A right-angle power plug needs an outer body that guides it onto a header with two 5.7 mm pins, and protects live parts at 51 V. Measured from the cable end and from the mating face, the pins enter at 20.9 and 34.4 mm. A terminal block, 19.1 mm wide, 39.4 mm long and 19.9 mm high without its snap barb, with its top 20.9 mm above the mating face, slides in from the cable end with four 6.5 mm wires and must stay in against a 150 N tug. A release lever turns on a 2 mm pin at 6 mm along and 25 mm up, and a latch on another at 43.5 and 13.7 mm. A coil spring, 4 mm outside and 4.6 long, pushes the latch outward 18.4 mm up. The header's shroud has a key that must stop a reversed plug. Room is 56 x 25 mm, parts reach 105 °C, and 100,000 are made yearly.

The terminal block enters from the cable end, so the body is a box open at that end: 41 x 22.5 x 22.6 mm, with 1.5 mm walls and a 0.9 mm mating face, moulded in PA6-GF30 V0. The core leaves by the cable end. One slide forms the pin mouths and the snap window, and another the two pin holes.

The mouths are 6.8 mm with a countersink, so the 5.7 mm pins find their way in with 0.55 mm to spare all round. Behind the cable end a window, 3 x 4.4 mm, catches the terminal block's barb. It runs through a solid part of the heel, which backs the edge that takes the 150 N.

That heel stands 3 mm below the mating face over the first 17 mm. Its notch, 11 mm wide, takes the header's key, and the wrong end of the shroud turns the heel back. It is cored beside the notch to keep the walls even.

A knuckle on the back carries the lever. Two ears on the end carry the latch, with a shallow seat and peg above them for the spring.

The model, in FreeCAD:

```python
"""Plug housing."""

from math import radians, tan
import FreeCAD as App
import Part
from FreeCAD import Vector

draft = 0.6
play = 0.1
slope = tan(radians(draft))
plug_l, plug_w, plug_h, plug_wall, face_t = 41, 22.5, 22.6, 1.5, 0.9
heel_l, heel_h, notch_l, notch_w = 17, 3, 8.5, 11
snap_x, snap_l, snap_w = 2.8, 3, 4.4
socket_xs, hole_d = (34.4, 20.9), 6.8  # 48 V and return, for header pins of 5.7 x 19
socket_z = 1.45
pin_d = 2
pin_l = 10
latch_x = 43.5
latch_z = 13.7
latch_w = 6
knuckle_r = 2.2
spring_d = 4
spring_wire = 0.5
spring_z = 18.4
spring_seat = 0.6
spring_x = plug_l - spring_seat
lever_x = 6
lever_z = 25
knuckle_w = 4.4

axis_x, axis_y, axis_z = Vector(1, 0, 0), Vector(0, 1, 0), Vector(0, 0, 1)
along_x = App.Rotation(Vector(1, 1, 1), 120)  # turns x, y, z into y, z, x


def span(u0, u1, v0, v1, r, z=0):
    """Draws a rectangle between limits, with corners of radius r."""
    centres = ((u1 - r, v1 - r), (u0 + r, v1 - r), (u0 + r, v0 + r), (u1 - r, v0 + r))
    arcs = [
        Part.makeCircle(r, Vector(u, v, z), axis_z, 90 * i, 90 * (i + 1))
        for i, (u, v) in enumerate(centres)
    ]
    edges = []
    for arc, following in zip(arcs, arcs[1:] + arcs[:1]):
        edges += [arc, Part.makeLine(arc.Vertexes[-1].Point, following.Vertexes[0].Point)]
    return Part.Wire(edges)


def drafted(u0, u1, v0, v1, r, length, origin=Vector(0, 0, 0), rotation=along_x, taper=draft):
    """Extrudes a span with draft; a positive taper narrows it."""
    d = abs(length) * tan(radians(taper))
    end = span(u0 + d, u1 - d, v0 + d, v1 - d, r - d, length)
    solid = Part.makeLoft([span(u0, u1, v0, v1, r), end], True, True)
    solid.Placement = App.Placement(origin, rotation)
    return solid


room_w, room_top, room_low = plug_w / 2 - plug_wall, plug_h - plug_wall, plug_wall - heel_h

# Heel with its keying notch, then the body
heel = drafted(-plug_w / 2, plug_w / 2, -heel_h, plug_h / 2, 0.8, heel_l)
notch = drafted(
    -notch_w / 2, notch_w / 2, -2 * heel_h, 2 * heel_h, 0.5, -notch_l, Vector(heel_l, 0, 0)
)
body = drafted(-plug_w / 2, plug_w / 2, 0, plug_h, 0.8, plug_l)
housing = heel.cut(notch).fuse(body)

# Room for the terminal block, and the heel cored
room = drafted(-room_w, room_w, face_t, room_top, 0.5, plug_l - plug_wall)
housing = housing.cut(room)
for core_y, core_end, core_l in (
    (snap_w / 2 + plug_wall, room_w - 1, heel_l - notch_l - plug_wall),  # ends inside the next core
    (notch_w / 2 + plug_wall, room_w, heel_l - plug_wall),
):
    for y0, y1 in ((core_y, core_end), (-core_end, -core_y)):
        core = drafted(y0, y1, room_low, plug_h / 2, 0.5, core_l)
        housing = housing.cut(core)

# Socket mouths and snap window
for x in socket_xs:
    profile = Part.makePolygon(
        [
            Vector(x + r, 0, slope * x + z)
            for r, z in (
                (0, -1),
                (hole_d / 2 + 0.5, -1),
                (hole_d / 2 + 0.5, 0),
                (hole_d / 2, 0.5),
                (hole_d / 2, socket_z + 1),
                (0, socket_z + 1),
                (0, -1),
            )
        ]
    )
    mouth = Part.Face(profile).revolve(Vector(x, 0, 0), axis_z, 360)
    housing = housing.cut(mouth)
window = drafted(
    snap_x,
    snap_x + snap_l,
    -snap_w / 2,
    snap_w / 2,
    0.3,
    -socket_z - heel_h,
    Vector(0, 0, socket_z),
    App.Rotation(),
    -draft,
)
housing = housing.cut(window)

# Knuckle for the lever, ears for the latch, seat and peg for the spring
knuckle = drafted(
    -knuckle_w / 2,
    knuckle_w / 2,
    room_top + 0.5,
    lever_z + knuckle_r - 0.2,
    0.3,
    lever_x + knuckle_r,
)
ear_end = latch_x + knuckle_r
ear_y0, ear_y1 = latch_w / 2 + 2 * play, pin_l / 2
ear_z0, ear_z1 = latch_z - knuckle_r, latch_z + knuckle_r
inset = slope * (ear_end - plug_l)
ear = Part.makeWedge(
    ear_z0, plug_l, ear_y0, ear_y0 + inset, ear_z0 + inset,
    ear_z1, ear_end, ear_y1, ear_y1 - inset, ear_z1 - inset,
)
ear.rotate(Vector(0, 0, 0), Vector(1, 1, 1), -120)
tip_edges = [
    e for e in ear.Edges if e.BoundBox.XMin > ear_end - 0.1 and e.BoundBox.ZLength < 0.1
]
ear = ear.makeFillet(knuckle_r - 0.4, tip_edges)
housing = housing.fuse(knuckle).fuse(ear).fuse(ear.mirror(Vector(0, 0, 0), axis_y))

spring_origin = Vector(spring_x, 0, spring_z)
seat = Part.makeCylinder(spring_d / 2 + 0.2, spring_seat, spring_origin, axis_x)
peg_r = spring_d / 2 - spring_wire - play
peg = Part.makeCone(peg_r, peg_r - 2 * tan(radians(5)), 2, spring_origin, axis_x)
housing = housing.cut(seat).fuse(peg)
for x, z in ((lever_x, lever_z), (latch_x, latch_z)):
    pin = Part.makeCylinder(pin_d / 2, 2 * plug_w, Vector(x, -plug_w, z), axis_y)
    housing = housing.cut(pin)

result = housing.removeSplitter()
Part.show(result)
```
